When someone tugs the cord, this piece has to grip the inlet's earth pin and hold the connector in place. The datum is the ledge edge it rocks on; heights are measured from there toward earth.

- Earth pin: 6 x 2 mm, flat, centred 10.5 mm up, passing straight through.
- Holds 100 N, more firmly the harder the pull, at any friction above 0.1.
- Ledge 4.4 mm wide; the space below its edge is 1.8 mm deep.
- Room: 4.8 mm wide up to 6.2 mm, because live pins stand on both sides; above that 11 mm wide, up to 14.8 mm. Behind the ledge's edge there is only 1.4 mm, and 1.8 mm below it.
- A slider's fork with a 1.8 mm slot works it 10 mm up, 5.6 to 9.8 mm to one side. It moves 2.8 mm, from full tilt to square, where the pin must be free.
- 100,000 a year.

A plate with a window grips by tilting: its edges bite the pin's flats, and a pull tilts it further. At 1.2 mm thick with a 6.4 x 2.2 mm window, the clear height falls to the pin's 2 mm at 8.4°. The fork's stroke allows 16°, where it would be 1.8 mm, so thin pins are caught too.

The biting edges lie 1.5 mm apart along the pin, so the plate locks itself from a friction of 1.5 / (2 x 10.5) = 0.07.

The room gives the T shape: a 4.4 mm leg between the live pins and a 10.6 mm head round the window, with 2.1 mm webs. A heel reaches 1.6 mm below the edge. An ear, 2 mm high, runs out into the fork, to 9.4 mm from the centre.

At 100 N the edges clamp with 100 x 10.5 / 1.5 = 700 N, an estimated 650 MPa in the webs. Stainless 420 is stamped, the window shaved square, and the plate hardened to keep its edges.

The model, in FreeCAD:

```python
"""Lock plate."""

import FreeCAD as App
import Part
from FreeCAD import Vector

POLE_PITCH, ROW_Z = 13, 4
POLES = [(-POLE_PITCH / 2, -ROW_Z), (POLE_PITCH / 2, -ROW_Z), (0, ROW_Z)]
PLATE_T, PLATE_R, HEAD_W, HEAD_H, LEG_W, EAR_H, EAR_Y = 1.2, 0.6, 10.6, 8.1, 4.4, 2, -9.4
PIVOT_Z = -6.5
HEEL = 1.6
ARM = 10
WINDOW_W, WINDOW_H, WINDOW_R = 6.4, 2.2, 0.3  # bites the flats of the earth pin at a tilt of 8.4 degrees, and closes to 1.8 at the slider's stop


def plate_outline():
    """Heel, leg, head and the ear for the slider, in y and z."""
    heel, ear = PIVOT_Z - HEEL, PIVOT_Z + ARM
    right = [(LEG_W / 2, heel), (LEG_W / 2, 0), (HEAD_W / 2, 0), (HEAD_W / 2, HEAD_H)]
    left = [(-y, z) for y, z in right[::-1]]
    return [*right, left[0], (-HEAD_W / 2, ear + EAR_H / 2), (EAR_Y, ear + EAR_H / 2), (EAR_Y, ear - EAR_H / 2), (-HEAD_W / 2, ear - EAR_H / 2), *left[1:]]


def edges_along_x(shape):
    return [e for e in shape.Edges if e.BoundBox.XLength > PLATE_T / 2]


def make_lock_plate():
    """Stands square to x; z = 0 lies 6.5 above the ledge's edge. The leg puts its pivot 10.5 from the pin, so that it locks itself from a friction of 0.07."""
    points = [Vector(0, y, z) for y, z in plate_outline()]
    plate = Part.Face(Part.makePolygon(points + points[:1])).extrude(Vector(PLATE_T, 0, 0))
    plate = plate.makeFillet(PLATE_R, edges_along_x(plate))
    y, z = POLES[2]
    window = Part.makeBox(PLATE_T, WINDOW_W, WINDOW_H, Vector(0, y - WINDOW_W / 2, z - WINDOW_H / 2))
    window = window.makeFillet(WINDOW_R, edges_along_x(window))
    return plate.cut(window)


result = make_lock_plate()
Part.show(result)
```
